A tilting frame on a farm machine turns on pivots of one kind, and each needs a pin. The pin passes through two plates, each 12 mm thick with a 25 mm hole, that stand 20 mm apart. Between them swings an eye 19 mm wide with a bore of 25 mm. The worst pivot carries 25 kN from a jack, moves slowly through small angles and stands in rain and dust. It has to be greased from outside, and the pin must come out from one side for service. We need 25 a year.

The load passes two shear planes, so each takes 12.5 kN. I turn the pin from C45, then harden and grind it to 24.92 mm, which leaves 0.08 mm of play in a 25 mm hole. A 36 mm head stops it on one side. The shank is 44 mm long, the same as the stack. An M10 thread 22 mm deep in its tail takes a screw with a washer, so the pin draws out towards the head.

At the threaded shear plane about 409 mm² is left, and 12,500 / 409 = 31 MPa is low for this steel.

Grease enters at an M6 nipple thread in the head, 7 mm off the axis. It runs down a 4 mm drilling and leaves sideways 17 mm below the head's seat, inside the eye. The drilling ends 2 mm short of the M10 hole, so no grease escapes there.

The model, in CadQuery:

```python
"""Frame pin."""

import cadquery as cq

RUN = 0.08
GREASE_D, GREASE_Y = 4, 7  # the grease way in a pin, and how far off its axis it runs
FORK_T = 12
FORK_GAP = 20
PIN_D = 25
PIN_L = FORK_GAP + 2 * FORK_T
PIN_NIPPLE = (0, GREASE_Y, 6)


def lathe(*points):
    """The solid of revolution about z, through points (diameter, z)."""
    return (
        cq.Workplane("XZ")
        .polyline([(d / 2, z) for d, z in points])
        .close()
        .revolve(360, (0, 0, 0), (0, 1, 0))
    )


def grease_way(part, nipple, z, d, drill=GREASE_D):
    """Feature: a pin's tapped hole for the nipple, and the drillings that come out of its diameter d at z."""
    outlet = (
        cq.Workplane("XZ", origin=(0, GREASE_Y, z))
        .circle((GREASE_D - 1) / 2)
        .extrude(-(d / 2 - GREASE_Y))
    )
    return (
        part.faces(">Z")
        .workplane(origin=nipple)
        .cboreHole(drill, 6, 9, depth=nipple[2] - z + 3)
        .cut(outlet)
    )


def make_frame_pin():
    d = PIN_D - RUN
    pin = lathe((10, -PIN_L), (d - 2, -PIN_L), (d, 1 - PIN_L), (d, 0), (36, 0), (36, 5), (34, 6), (0, 6), (0, 22 - PIN_L), (10, 22 - PIN_L))
    return grease_way(pin, PIN_NIPPLE, -FORK_T - 5, PIN_D)


result = make_frame_pin()
```
